Two equal plates, 44 mm apart, form a gripping arm that holds cut stems upright. Each head has two arms, one the other turned over, so 600 plates are needed a year. From the arm's pivot, with x along the arm, a 45 mm hub sits at the origin and a sprung finger's 16 mm pin at (290, 0). Other 16 mm pins serve a cylinder at (-64.4, 9.0) and a crossed link at (49.1, -42.6). Pegs of 12 mm stand at (102, 0), for the spring, and (247, -10), as the finger's stop. A 4 mm web joins the plates along y = 36 to 40, from x = 10 to 220. The cylinder can load its pin with 29 kN, and the arm sees 2.5 kN m of bending at x = 125.

With 600 a year, one outline for all four places is worth having, so every plate gets both the cylinder's and the link's hole, though no arm uses both in the same plate.

I cut it from 6 mm S355. At x = 125 the plate is 68 mm deep, and the pair has a section modulus of 2 x 6 x 68² / 6 = 9,250 mm³. That gives 270 MPa against a yield of 355, before the web is counted. The lower edge is hollowed there to 60 mm radius.

Round the cylinder's and the link's pins the lugs have a 17 mm radius. Half of the cylinder's 29 kN then pulls on 2 x 9 x 6 = 108 mm², or 134 MPa. The hub and peg holes are 0.2 mm over size for assembly before welding. The upper edge runs at y = 44, 4 mm past the web, for its weld.

The part in build123d (millimetres):

```python
"""Arm plate."""

import math
from build123d import *

def polar(r, angle, about=(0, 0)):
    return (about[0] + r * math.cos(math.radians(angle)), about[1] + r * math.sin(math.radians(angle)))


def bearing(a, b):
    return math.degrees(math.atan2(b[1] - a[1], b[0] - a[0]))


SLIP = 0.2  # of a boss or post in the cut hole that it is welded into
LEAD = 0.5  # lead-in of bores
SMALL_PIN = 16
ARM_T = 6
ARM_L = 290
ARM_HUB_D = 45
ARM_WEB_X = (10, 220)
ARM_TAIL, LINK_FRONT, LUG_R = polar(65, 172), polar(65, -41), 17
ARM_PLATE = [(*ARM_TAIL, LUG_R), (*LINK_FRONT, LUG_R), (125, -84, -60), (ARM_L - 43, -8, 18), (ARM_L, 0, 22), (ARM_WEB_X[1], 24, 20), (ARM_WEB_X[0], 24, 20)]
PEG_D, SPRING_PEG, STOP_PEG = 12, (102, 0), (ARM_L - 43, -10)


def belt(circles):
    """The outline drawn taut round circles (x, y, r), anticlockwise; r < 0 is a hollow, r = 0 a corner."""
    spans = []
    for a, b in zip(circles, circles[1:] + circles[:1]):
        out = bearing(a, b) - math.degrees(math.acos((a[2] - b[2]) / math.dist(a[:2], b[:2])))
        spans.append((out, polar(a[2], out, a), polar(b[2], out, b)))
    with BuildSketch(mode=Mode.PRIVATE) as outline:
        with BuildLine():
            for c, (before, _, start), (after, end, to) in zip(circles, spans[-1:] + spans, spans):
                if c[2]:
                    wrap = (after - before) % 360 if c[2] > 0 else -((before - after) % 360)
                    ThreePointArc(start, polar(c[2], before + wrap / 2, c), end)
                Line(end, to)
        make_face()
    return outline.sketch


def mouths(plate, *bores, both=False):
    """The top edges of a plate's bores, or both their edges."""
    rims = plate.edges().filter_by(GeomType.CIRCLE).filter_by(lambda e: e.is_closed and round(2 * e.radius, 2) in bores)
    return rims if both else rims.group_by(Axis.Z)[-1]


with BuildPart() as plate:
    extrude(belt(ARM_PLATE), ARM_T)
    for places, d in (([(0, 0)], ARM_HUB_D + SLIP), ([ARM_TAIL, LINK_FRONT, (ARM_L, 0)], SMALL_PIN), ([SPRING_PEG, STOP_PEG], PEG_D + SLIP)):
        with Locations(*places):
            Hole(d / 2)
    chamfer(mouths(plate, SMALL_PIN, both=True), LEAD)

result = plate.part
```
